Distance to the fruit is measured by two cameras side by side, so they must look the same way and stay that way. Design the support for one such pair.

Datum: the rear face of an upright 4 mm plate, and the midpoint between the two lens axes. The axes are 42 mm apart, level, and square to the plate. Each camera is a 29 mm square body, 42 mm long, whose front is 13 mm behind the plate. Its underside has two M3 holes, 5 mm deep, at 10 and 32 mm from its front. The plate has two 4.5 mm holes, 36 mm each side of the midpoint and 20 mm below it; the screws come from the front.

Each camera weighs 145 g with its lens. The robot drives slowly but crosses small steps. The housing is open below, so the air in it may be humid. 75 a year.

Parallel seats cut in one set-up are truer than two separate brackets, so both cameras share one block. It is milled from 6061 plate, 90 × 60 × 13 mm, and left bare, as this alloy stands humid air.

Two grooves, 29.1 mm wide and 1 mm deep, run square to the plate at 42 mm centres. With 0.1 mm of play over a 42 mm body, a camera can turn by 0.14° at most; calibration takes out the rest. The 60 mm length carries the whole camera, which ends 55 mm behind the plate.

Under the grooves 12 mm remain. An M3 × 16 screw from below then reaches 4 mm into the camera's 5 mm hole. The same thickness leaves room for two M4 threads in the front edge, 14 mm deep and 36 mm each side of the middle. They lie 5.5 mm below the camera's underside, which matches the plate's holes. The screws draw the machined edge flat against the plate and so square the pair up.

The part in FreeCAD (millimetres):

```python
"""Camera shelf.

The origin lies on the plate's rear face, midway between the cameras and level with their undersides,
14.5 mm below the lens axes. y runs backward from the plate, z up.
"""

import FreeCAD as App
import Part
from FreeCAD import Vector

DOWN = Vector(0, 0, -1)
AFT = Vector(0, 1, 0)
SIDES = (1, -1)
CLEAR = {3: 3.4, 4: 4.5, 5: 5.5, 6: 6.6, 8: 9, 10: 11, 12: 13.5}
BACK_Y = 1175
BACK_T = 4
STEREO = 42
CAMERA = 29
CAMERA_Y = 1192
CAMERA_HOLES = (10, 32)
SHELF_W, SHELF_L, SHELF_T, SHELF_STEP, SHELF_SCREW, SHELF_TAP = 90, 60, 13, 1, (36, -20), 14


def drill(part, d, places, axis, depth):
    """The part with holes, each from its place along axis."""
    return part.cut([Part.makeCylinder(d / 2, depth, place, axis) for place in places])


def block(xs, ys, zs):
    return Part.makeBox(xs[1] - xs[0], ys[1] - ys[0], zs[1] - zs[0], Vector(xs[0], ys[0], zs[0]))


def about(size):
    return -size / 2, size / 2


BEHIND_Y = BACK_Y + BACK_T
SHELF_HOLES = [Vector(s * STEREO / 2, CAMERA_Y - BEHIND_Y + y, 0) for s in SIDES for y in CAMERA_HOLES]
SHELF_TAPS = [Vector(s * SHELF_SCREW[0], 0, SHELF_SCREW[1] + CAMERA / 2) for s in SIDES]

shelf = block(about(SHELF_W), (0, SHELF_L), (SHELF_STEP - SHELF_T, SHELF_STEP))
for s in SIDES:
    shelf = shelf.cut(block([s * STEREO / 2 + x for x in about(CAMERA + 0.1)], (0, SHELF_L), (0, SHELF_STEP)))
shelf = drill(shelf, CLEAR[3], SHELF_HOLES, DOWN, SHELF_T)
shelf = drill(shelf, 4, SHELF_TAPS, AFT, SHELF_TAP)

result = shelf.removeSplitter()
Part.show(result)
```
